A taping machine draws its carrier tape from a 330 mm reel that turns on a fixed spindle. Please design that spindle; we build 60 machines a year.

Datum: front face of the link plate that carries it.

- Link plate: 10 mm thick, bore 12.7 mm. Behind it sits a hub 20 mm long, also bored 12.7 mm, whose M5 set screw, 25 mm behind the datum, must keep the spindle from turning and sliding.
- In front, a flange and a collar with 12.7 mm bores hold the reel between them. They are slid by hand to line it up with the track, and fixed by M5 set screws anywhere from 5 to 131 mm. They must still slide after many settings.
- Reel and pressure disc: bore 13 mm. They go on from the front, and the reel turns on the spindle without oil.
- Load: reel and fittings weigh at most 30 N, centred up to 65 mm in front. Friction torque stays under 0.1 N m.

The pieces that must fit this spindle have bores of 12.7 or 13 mm, so one plain diameter from end to end suffices. It is 12.66 mm: 0.04 mm of play in link, hub, flange and collar, and 0.34 mm in the reel.

I turn it from C45 and grind it, because the fittings must slide on so little play. A dry film then covers the steel, as the reel runs on it without oil.

Set screws raise burrs, and on a round shaft these would jam the flange. They therefore bear on flats 0.5 mm deep. A short flat lies under the hub's screw. The long one runs from 1 to 139 mm in front of the link, and so covers every setting. Inside the link the spindle stays round.

The weight gives 30 N × 65 mm = 1,950 N mm at the link. With a section modulus of about 190 mm³ at the flat, that is 10 MPa.

The spindle is 257 mm long, with 0.5 mm chamfers that lead the fittings on.

The part in FreeCAD (millimetres):

```python
"""Pay-off spindle. z runs forward from its rear end, which lies 30 mm behind the front face of the link plate."""

import FreeCAD as App
import Part
from FreeCAD import Vector

FLAT = 0.5  # depth of a shaft's flat under a set screw
ARBOR_D = 12.7
SPINDLE_D = ARBOR_D - 0.04
PAY_OFF_SPINDLE_LENGTH = 257
PAY_OFF_FLATS = [(0, 14), (31, 169)]


def shaft_flat(shaft, d, start, end):
    """A flat for set screws on the -y side of a shaft along z."""
    return shaft.cut(Part.makeBox(d, 2 * FLAT, end - start, Vector(-d / 2, -d / 2 - FLAT, start)))


def turned(*outline):
    """Revolves an outline of (diameter, z) about z."""
    points = [Vector(d / 2, 0, z) for d, z in outline]
    half = Part.Face(Part.makePolygon(points + points[:1]))
    return half.revolve(Vector(0, 0, 0), Vector(0, 0, 1), 360)


def plain_shaft(d, length):
    """A shaft from z = 0 with chamfered ends."""
    return turned((0, 0), (d - 1, 0), (d, 0.5), (d, length - 0.5), (d - 1, length), (0, length))


spindle = plain_shaft(SPINDLE_D, PAY_OFF_SPINDLE_LENGTH)
for ends in PAY_OFF_FLATS:
    spindle = shaft_flat(spindle, SPINDLE_D, *ends)

result = spindle
Part.show(result)
```
